Two data sockets, USB and RS232, sit behind windows in the front cover of a laboratory chiller. They are seldom used, and water or glycol may splash the front. This part closes both windows and comes off by hand, without a tool, when a cable is plugged in.

Datum: midway between the windows' centres, on the cover's outer face.
- Windows: 35 × 17 mm, centred 41 mm to the left and right, through a 3 mm wall
- Whole windows must be free for the plugs once this part is off
- A thin foil lies above: its edge is 9.8 mm up, and a tongue in the middle comes down to 1.2 mm below the datum, 43.4 mm wide at the top and 29.4 mm at its end
- Circuit board 10 mm behind the wall
- 1,500 a year, at room temperature

It has to hold without a fastener and still come off by hand, which asks for a soft material that snaps in. I mould it in TPE, as one piece for both windows.

A 2 mm plate, 120 × 19 mm, covers the windows with 1 mm to spare above and below. A notch in its upper edge goes round the foil's tongue with 0.3 to 0.4 mm of play. It keeps 1.5 mm away from the windows, and the 8 mm strip under it joins the two halves.

Behind the plate a hollow lip fills each 35 × 17 mm window. It is 3 mm deep like the wall, and ends in a bead that stands out 0.4 mm and catches behind it. The lip's wall is only 1.25 mm thick, so it yields inward as the bead passes.

The same softness lets the bead be stripped from the mould, so the tool needs no slides. The cores inside the lips must draw out first, to leave the lips room to yield inward. The lips end 9 mm in front of the board.

The model, in FreeCAD:

```python
"""Socket flap. The origin is on the cover's outer face, 40.5 mm above the brief's datum."""

import FreeCAD as App
import Part
from FreeCAD import Vector

COVER_WALL = 3
CONTROL_W = 120
CONTROL_H = 100
FLAP_H = 19
SOCKETS, SOCKET = [(-41, -40.5), (41, -40.5)], (35, 17)  # USB and RS232 under the flap; a D-sub 9 hood of 33 x 16 goes in


def flap_outline():
    u, low, top = CONTROL_W / 2, -CONTROL_H / 2, FLAP_H - CONTROL_H / 2
    points = [(-u, low), (u, low), (u, top), (22, top), (15, top - 11), (-15, top - 11), (-22, top), (-u, top), (-u, low)]
    return Part.Face(Part.makePolygon([Vector(x, y, 0) for x, y in points]))


def rounded_box(x, y, z, width, height, deep, radius):
    """Box centred on x, y that goes down from z, with its upright edges rounded."""
    box = Part.makeBox(width, height, deep, Vector(x - width / 2, y - height / 2, z - deep))
    upright = [e for e in box.Edges if abs(e.CenterOfMass.z - (z - deep / 2)) < 1e-6]
    return box.makeFillet(radius, upright)


flap = flap_outline().extrude(Vector(0, 0, 2))
lips = []
for start, deep, over in ((0, COVER_WALL, 0), (-COVER_WALL, 1, 0.8)):  # lips whose beads catch behind the socket windows
    for x, y in SOCKETS:
        lip = rounded_box(x, y, start, SOCKET[0] + over, SOCKET[1] + over, deep, 2)
        lips.append(lip.cut(rounded_box(x, y, start, SOCKET[0] - 2.5, SOCKET[1] - 2.5, deep, 0.6)))

result = flap.multiFuse(lips).removeSplitter()
Part.show(result)
```
